- Lower half of a folding propeller's head: it joins two blades to the motor.
- Datum: centre of its underside, which lies on the motor's bell.
- Motor: a 16 mm spigot stands 5 mm up. Four M4 cap screws at (±13, ±12.5) pass through into the shaft.
- Blade pins: 10 mm steel, pressed in from below at x ±41, with heads 13 mm across and 1.8 mm thick. The heads must not stand out below.
- Blades turn on 28 mm thrust washers, which lie on the top face round each pin. The washers are 1.5 mm thick and the blades' roots 12 mm.
- A cap above holds the pins' upper ends, 16 to 19 mm above the top face. It stands on a pillar 38 × 17 mm in the middle of the top face.
- Each blade pulls outward with 2.9 kN at 2,800 rpm, in a loaded hover at 7.5 N m, and with 5.0 kN at about 3,700 rpm, at full thrust; peak torque is 13 N m.
- Room: 60 mm radius, up to 10 mm high.
- Outdoors; 240 a year.

This is a flat link in tension, so it is milled from plate in two set-ups, one for each face. 7075 gives strength at low weight.

It is 8 mm thick, 114 mm long and 30 mm wide, so the 28 mm washers lie fully on it. In the middle it widens to 37 mm to keep metal outside the four screws.

The weakest section is at a pin: (30 − 10) × 6 + (30 − 14) × 2 = 152 mm². If the cap took none of the pull, 5,000 / 152 would be 33 MPa at full thrust. But a blade pulls 11.5 mm above the plate's middle, and on a section modulus of about 200 mm³ that would add 5,000 × 11.5 / 200 = 290 MPa of bending. So the rotor must never turn without its cap. With the pins' upper ends held, 22 mm above the plate's middle, the bending is at most 3 × 5,000 × 22 / 16 = 20,600 N mm, or 103 MPa. Tension and bending then stay under 140 MPa, against about 500 at yield, which leaves room for fatigue and for the edge of the hole. Beyond each pin 11 mm of metal remains, and 9 mm beyond the recess for its head.

Recesses 14 mm wide and 2 mm deep sink the pin heads below the underside, so the hub sits flat on the bell. The M4 heads are sunk 4 mm and end flush with the top, beside the cap's pillar, where a key still reaches them.

The model, in build123d:

```python
"""Propeller hub. Its underside is drawn at z = 80, so the brief's datum is the point (0, 0, 80)."""

from build123d import *

CLEAR = {2.5: 2.9, 3: 3.4, 4: 4.5, 5: 5.5, 6: 6.6}  # clearance holes


def corners(x, y):
    return [(x, y), (-x, y), (-x, -y), (x, -y)]


BELL_TOP = 80
SHAFT_PILOT = 16
HUB_TOP, HUB_L, HUB_W, HUB_MIDDLE, HUB_SCREWS, HUB_SCREW_SEAT = 88, 114, 30, (52, 37), corners(13, 12.5), (7.5, 4)
PIVOT_R = 41
PIVOT_D = 10
PIVOT_HEAD = (13, 2)
SUB = Mode.SUBTRACT
ADD = Mode.ADD
UP = (0, 0, 1)


def rod(d, at, way, length, mode=ADD):
    """A cylinder that starts at a point."""
    with Locations(Plane(at, z_dir=way)):
        Cylinder(d / 2, length, align=(Align.CENTER, Align.CENTER, Align.MIN), mode=mode)


def holes(d, points, z0, z1):
    for x, y in points:
        rod(d, (x, y, min(z0, z1)), UP, abs(z1 - z0), SUB)


def outline(points, plane=Plane.XY, radius=0):
    with BuildSketch(plane) as sketch:
        with BuildLine():
            Polyline(*points, close=True)
        make_face()
        if radius:
            fillet(sketch.vertices(), radius)
    return sketch.sketch


def both_sides(half):
    return half + [(-x, y) for x, y in reversed(half)]


PIVOTS = [(PIVOT_R, 0), (-PIVOT_R, 0)]
PIVOT_SEAT = BELL_TOP + PIVOT_HEAD[1]

with BuildPart() as hub:
    with BuildSketch(Plane.XY.offset(BELL_TOP)):
        SlotOverall(HUB_L, HUB_W)
        add(outline([(x * s, y * s) for s in (1, -1) for x, y in both_sides([(HUB_MIDDLE[0] / 2 + 14, HUB_W / 2), (HUB_MIDDLE[0] / 2 - 6, HUB_MIDDLE[1] / 2)])]))
    extrude(amount=HUB_TOP - BELL_TOP)
    holes(SHAFT_PILOT, [(0, 0)], BELL_TOP, HUB_TOP)
    holes(CLEAR[4], HUB_SCREWS, BELL_TOP, HUB_TOP)
    holes(HUB_SCREW_SEAT[0], HUB_SCREWS, HUB_TOP - HUB_SCREW_SEAT[1], HUB_TOP)
    holes(PIVOT_D, PIVOTS, BELL_TOP, HUB_TOP)
    holes(PIVOT_HEAD[0] + 1, PIVOTS, BELL_TOP, PIVOT_SEAT)

result = hub.part
```
